Three cross members tie the two side rails of a belt table together and carry its 5 mm deck. Yearly need: 30.

The rails' inner faces are 710 mm apart. Each has a 10 mm slot at mid-height with a 4.5 mm lip, made for M8 screw heads, and a 7 mm hole opposite for the key. The deck's underside lies 22.5 mm above the slots' centre. Its M5 screws sit 250 mm either side of the table's middle, and they must find a thread in the member.

The returning belt passes below, 61 mm under the deck at its ribs. From above, a label pad can press with 290 N; assume one member takes all of it at mid-span. The deck should not give by more than half a millimetre, and the rails must stay square to the members.

A 710 mm length of anodised 45 x 45 profile spans the rails. Its square-sawn ends pull up against their faces and keep the table square. Centred on the rails' slots, its top lies level with the deck's underside, and 16 mm remain above the belt's ribs.

Both ends of the core are tapped M8, 24 mm deep. An M8 x 25 button screw loses 4.5 mm in the rail's lip, so 20.5 mm of thread holds. The head slides into the rail's slot and is tightened through the key hole.

The top slot takes M5 nuts for the deck at any position, so the member needs no cross holes.

The section's second moment is about 167,000 mm⁴. With 290 N at mid-span the sag is 290 x 710³ / (48 x 70,000 x 167,000) = 0.19 mm and the stress 7 MPa.

The model, in build123d:

```python
"""Table member, drawn on end: z runs from one rail's inner face to the other's, y is up in the table, and y = 0 is the rails' slot centre."""

import math
from functools import cache
from build123d import *

P, SLOT, LIP, CORE, CORE_THREAD, KEYHOLE = 45, 10, 4.5, 6.8, 24, 7  # 45 series profile, slot 10
TABLE_Y = (-537.5, 217.5)
TABLE_GAP = TABLE_Y[1] - TABLE_Y[0] - P
X, Y, Z = Vector(1, 0, 0), Vector(0, 1, 0), Vector(0, 0, 1)
ADD, CUT = Mode.ADD, Mode.SUBTRACT
FROM_BASE = (Align.CENTER, Align.CENTER, Align.MIN)


def both(half):
    return -half, half


def rods(d, points, way, length, mode=ADD):
    """A cylinder from each point along a way."""
    with Locations(*[Plane(Vector(p), z_dir=way) for p in points]):
        Cylinder(d / 2, length, align=FROM_BASE, mode=mode)


def holes(d, points, way, depth):
    rods(d, points, way, depth, CUT)


@cache
def profile_section(tall):
    """45 x 45, or 45 x 90 with its long side along y."""
    half, cell = P / 2, P / 2 * tall
    side = [(SLOT / 2, 1), (SLOT / 2, -LIP), (10.5, -LIP), (10.5, -10), (7.5, -13)]
    faces = [(0, half + cell, 0), (0, -half - cell, 180), *[(x, y, -math.copysign(90, x)) for x in both(half) for y in {-cell, cell}]]
    with BuildSketch() as sketch:
        RectangleRounded(P, P + 2 * cell, 3)
        for x, y, angle in faces:
            with Locations(Location((x, y), angle)):
                Polygon(*side, *[(-a, b) for a, b in side[::-1]], align=None, mode=CUT)
        with Locations(*[(x, y) for x in both(half - 6) for y in both(half + cell - 6)]):
            Rectangle(7, 7, mode=CUT)
        with Locations(*[(0, y) for y in {-cell, cell}]):
            Circle(CORE / 2, mode=CUT)
        if tall:
            quarter = [(20, 9.5), (11, 9.5), (7.5, 13)]
            upper = [*quarter, *[(-a, b) for a, b in quarter[::-1]]]
            Polygon(*upper, *[(-a, -b) for a, b in upper], align=None, mode=CUT)
    return sketch.sketch


BOTH_ENDS = (0, 1)
length = TABLE_GAP
tall = False
threads = BOTH_ENDS
keys_x = ()
keys_y = ()
deep = CORE_THREAD

with BuildPart() as piece:
    extrude(profile_section(tall), length)
    for end in threads:
        holes(8, [(0, 0, end * length)], -Z if end else Z, deep)
    for y, z in keys_x:
        holes(KEYHOLE, [(-P, y, z)], X, 2 * P)
    for z in keys_y:
        holes(KEYHOLE, [(0, -2 * P, z)], Y, 4 * P)

result = piece.part
```
